Inside a toy's check valve, one plug has to do three jobs in a 5 mm bore. Depths count from the bore's end face. An intake disc, 3.4 mm across, with four lugs that reach out to 4.8 mm and let air pass between them, rests with its back at 11.2 mm and may lift by 0.8 mm. A spring of 3.2 mm diameter pushes on it and needs a support at 3.2 mm. Air from the pump comes and goes through a port in the bore's side, at 9 mm, and must pass on to a second disc. That disc, of the same shape, seals on the plug's outer end. A cover leaves a room 0.8 mm high and 7.1 mm wide over the end face, and narrows beyond it to a 5 mm bore, in which the second disc moves. Back pressure reaches 4 bar, and no air may slip past the plug. 30,000 a year.

The plug has to seal in a hard bore without a ring, so it is soft: HDPE, injection moulded, 0.03 mm oversize a side over the last 2.8 mm of the bore. Its flange, 6.6 mm across and 0.8 mm thick, fills the room under the cover and cannot move. At 4 bar the tank presses it onto the end face.

The flange's outer face is the second disc's seat, with a 2.2 mm port through it. The port's inner end is the shoulder for the spring.

From there a skirt reaches down round the spring. It guides the spring with 0.1 mm of play, and its foot at 10.4 mm stops the intake disc. A window 2.2 mm wide cuts through both sides of the skirt, so air from the side port gets in. The skirt is slimmer than the bore, which leaves a path round it if the window is turned away. It pulls along its axis, parted at the flange.

The model, in CadQuery:

```python
"""Check seat. The delivery seat, a soft plug. Its back takes the intake spring.

z = 0 is the middle of the side port, and z points outward: the bore's end face is at z = 9.
"""

import math

import cadquery as cq

DRAFT = 0.5
PLAY = 0.1  # a side, between spring and skirt
CHECK_BORE = 5
CHECK_SEAT = -3
CHECK_END = 9
CHECK_DISC = 0.8
CHECK_LIFT = 0.8
CHECK_SPRING = 8
CHECK_PORT = 2.2
CHECK_WINDOW = 2.2
SPRING_D = 3.2


def turned(*corners):
    """The solid of a profile (radius, height) about z."""
    return cq.Workplane("XZ").polyline(corners).close().revolve(360, (0, 0, 0), (0, 1, 0))


CHECK_OUT_SEAT = CHECK_END + 0.8
INTAKE_SPRING_AT = CHECK_SEAT + CHECK_DISC

r, port_r, guide = CHECK_BORE / 2 + 0.03, CHECK_PORT / 2, SPRING_D / 2 + PLAY
foot, back = INTAKE_SPRING_AT + CHECK_LIFT, INTAKE_SPRING_AT + CHECK_SPRING
seat = turned((port_r, back), (guide, back), (guide + 0.07, foot), (r - 0.15, foot), (r - 0.08, back), (r, back + 0.4), (r, CHECK_END), (3.3, CHECK_END),
              (3.3, CHECK_OUT_SEAT), (port_r, CHECK_OUT_SEAT))

# the window through the skirt, wider towards the foot
top = CHECK_WINDOW / 2
bottom = top + (back - foot) * math.tan(math.radians(DRAFT))
window = (
    cq.Workplane("XZ")
    .polyline([(-bottom, foot), (bottom, foot), (top, back), (-top, back)])
    .close()
    .extrude(CHECK_BORE, both=True)
)

result = seat.cut(window)
```
